A glass code disc must turn with a motor shaft at up to 4,500 r/min, at a steady distance from an optical sensor. Take the rear face of the shaft's bearing as zero. The bearing's inner ring is 10.2 mm across and may be pressed on; its outer ring and shields may not be touched. The shaft stands out 7 mm, 5.98 mm in diameter, with an M3 thread 7 mm deep in its end. Round it lies a fixed plate, 1 mm thick with a 15.6 mm bore, whose screw heads rise to 2.3 mm. The disc is 25 mm across and 1 mm thick, with a 10 mm bore. The sensor's face is at 12.6 mm and needs a 1.4 mm gap to the disc; a circuit board lies at 13.5 mm. Needed: 100,000 a year.

The gap fixes the disc's rear face at 11.2 mm and so its seat at 10.2. I turn the hub from free-cutting steel, which grows with heat much like the shaft and the glass, and nickel-plate it against rust.

A 9 mm sleeve with a 6 mm bore slides over the shaft and presses only on the inner ring. Inside, a 2 mm web begins at 7.3 mm, 0.3 beyond the shaft's end. An M3 screw through it therefore clamps the hub against the bearing and not against the shaft. The screw's head sinks partly into the hub and ends at 12.3 mm, clear of the board.

The disc lies on an 18 mm flange, well above the fixed screw heads, which gives the glue a broad ring. Its boss is 9.8 mm, so the disc can be shifted by 0.1 mm and centred on the turning shaft before the glue sets. Sleeve and bore are cut in one set-up, the seat in a second.

The part in build123d (millimetres):

```python
"""Encoder hub."""

from build123d import *

LEAD_IN = 0.3
TIE_HOLE_D = 3.4
HUB_D, HUB_BORE, HUB_DEPTH, HUB_WEB, HUB_FLANGE_D, HUB_FLANGE_T, HUB_SEAT = 9, 6, 7.3, 2, 18, 2, 10.2
DISC_BORE = 10
DISC_T = 1
DISC_PLAY = 0.2


def half_section(*points):
    """The section of a round piece, from (radius, z) points."""
    with BuildSketch(Plane.XZ) as section:
        Polygon(*points, align=None)
    return section.sketch


top, boss, head = HUB_SEAT + DISC_T, (DISC_BORE - DISC_PLAY) / 2, HUB_DEPTH + HUB_WEB
with BuildPart() as hub:
    revolve(half_section((HUB_BORE / 2 + LEAD_IN, 0), (HUB_D / 2, 0), (HUB_D / 2, HUB_SEAT - HUB_FLANGE_T), (HUB_FLANGE_D / 2, HUB_SEAT - HUB_FLANGE_T),
                         (HUB_FLANGE_D / 2, HUB_SEAT), (boss, HUB_SEAT), (boss, top - LEAD_IN), (boss - LEAD_IN, top), (HUB_BORE / 2, top),
                         (HUB_BORE / 2, head), (TIE_HOLE_D / 2, head), (TIE_HOLE_D / 2, HUB_DEPTH), (HUB_BORE / 2, HUB_DEPTH), (HUB_BORE / 2, LEAD_IN)))

result = hub.part
```
